Twelve heated culture vessels stand in a station on a laboratory deck. The front of the station needs a cover that keeps draughts off them and lets staff watch the liquid. Measure from the middle of the station at deck level.

- The cover hangs on the vertical front face of a frame. The face is flat for 69 mm to each side and spans heights 49.5 to 62.2 mm.
- Fixing: two bought thumb screws, M4 x 10, into threads 7.5 mm deep at 30 mm to each side and 55.9 mm high.
- The vessels spread 54 mm to each side. A heating block hides their lowest 16 mm and the frame hides their tops; what lies between must be visible.
- It comes off by hand, without tools.
- Inside it is up to 40 °C and humid. Cleaning is with mild detergent.
- A microplate stands 29 mm in front of the frame.
- 200 a year.

A flat clear sheet does everything asked, so I cut it by laser from acrylic, with no bends and no tooling. It is 128 mm wide, which covers the vessels with 10 mm over on each side and stays on the flat of the frame. It runs from 1 mm above the deck to 1 mm below the frame's top, so it never stands on the deck and holds off the screws.

The screws decide the thickness. Under 2.5 mm they would bottom in their threads; at 4 mm, 6 mm of thread is engaged. The sheet hangs from its top with 48 mm free below the frame, and 4 mm keeps that part stiff in the hand.

Two 4.5 mm holes give the M4 screws room. The top corners are rounded to 8 mm and the bottom ones to 1 mm.

The model, in CadQuery:

```python
"""Front pane."""

import cadquery as cq

T12 = 12.7
VESSEL_DEPTH = 59.7
VESSEL_WALL = 1.1
RIM = VESSEL_DEPTH + VESSEL_WALL
LID = RIM + 1.4
FRAME_Y = (-56, 165)
FRONT_PANE = 4
PANE_MID = LID - T12 / 2
PANE_KNOBS = [(-30, 0), (30, 0)]

result = (
    cq.Workplane("XZ", origin=(0, FRAME_Y[0], 0))
    .center(0, LID / 2)
    .rect(128, LID - 2)
    .extrude(FRONT_PANE)
    .edges("|Y and <Z")
    .fillet(1)
    .edges("|Y and >Z")
    .fillet(8)
    .faces("<Y")
    .workplane(origin=(0, 0, PANE_MID))
    .pushPoints(PANE_KNOBS)
    .hole(2 * 2.25)
)
```
